Design the floor wheel for a breaker truck of up to 250 kg, pushed by hand over indoor steel tracks. Each truck has four, and 600 trucks are built a year: 2,400 wheels.

Distances are from the truck's middle line.

- The tracks are 740 mm apart, so the tread's middle runs at 370 mm.
- The axle's axis is 37.5 mm above the floor. The truck's underside is at 78 mm.
- The axle is a Ø15.9 stub that stands inward from a rail, whose inner face is at 386.5 mm. A bolt with a Ø22 flange closes its end at 363.8 mm.
- A bought dry bush, 16 x 18 x 20 mm, is pressed into the wheel and turns on the axle.
- On an uneven floor two wheels may carry everything: 250 × 9.81 / 2 = 1.2 kN each.
- The wheel must turn freely, without extra spacers.

The axle's height sets the diameter at 75 mm, which leaves 3 mm under the truck. The tread is 12 mm wide, from 364 to 376 mm, so its middle runs on the track.

A Ø30 hub carries on from the tread to the rail. The whole wheel is 22.3 mm long in a space of 22.7, so rail and bolt flange guide it with 0.4 mm of play and no spacer is needed. This length also houses the full 20 mm of the bush, which then sees 1,200 / (16 × 20) = 3.8 MPa. The tread's middle lies within the bush's length, so the load does not overhang it.

It is turned from a slice of C45 bar. Tread and Ø18 bore are cut in one chucking, so they run true to each other. The tread's edges have 1 mm radii, and the bore is chamfered to lead the bush in. The finish is blackening.

The part in CadQuery (millimetres):

```python
"""Wheel. It turns about z; z = 0 is its inner face, 364 mm from the truck's middle line, and z points outward to the rail."""

import cadquery as cq

END_PLAY = 0.2
EDGE = 0.4  # chamfer on turned ends
RAIL_X = 386.5
WHEEL_D = 75
WHEEL_X = 364
WHEEL_W = 12
WHEEL_L = RAIL_X - WHEEL_X - END_PLAY
AXLE_BUSH_D = 18


def make_wheel():
    r = WHEEL_D / 2
    bore = AXLE_BUSH_D / 2
    return (
        cq.Workplane("XZ")
        .moveTo(bore + EDGE, 0)
        .lineTo(r - 1, 0)
        .tangentArcPoint((r, 1), relative=False)
        .lineTo(r, WHEEL_W - 1)
        .tangentArcPoint((r - 1, WHEEL_W), relative=False)
        .lineTo(15 + 2, WHEEL_W)
        .tangentArcPoint((15, WHEEL_W + 2), relative=False)
        .lineTo(15, WHEEL_L - 0.5)
        .tangentArcPoint((15 - 0.5, WHEEL_L), relative=False)
        .lineTo(bore + EDGE, WHEEL_L)
        .lineTo(bore, WHEEL_L - EDGE)
        .lineTo(bore, EDGE)
        .close()
        .revolve(360, (0, 0, 0), (0, 1, 0))
    )


result = make_wheel()
```
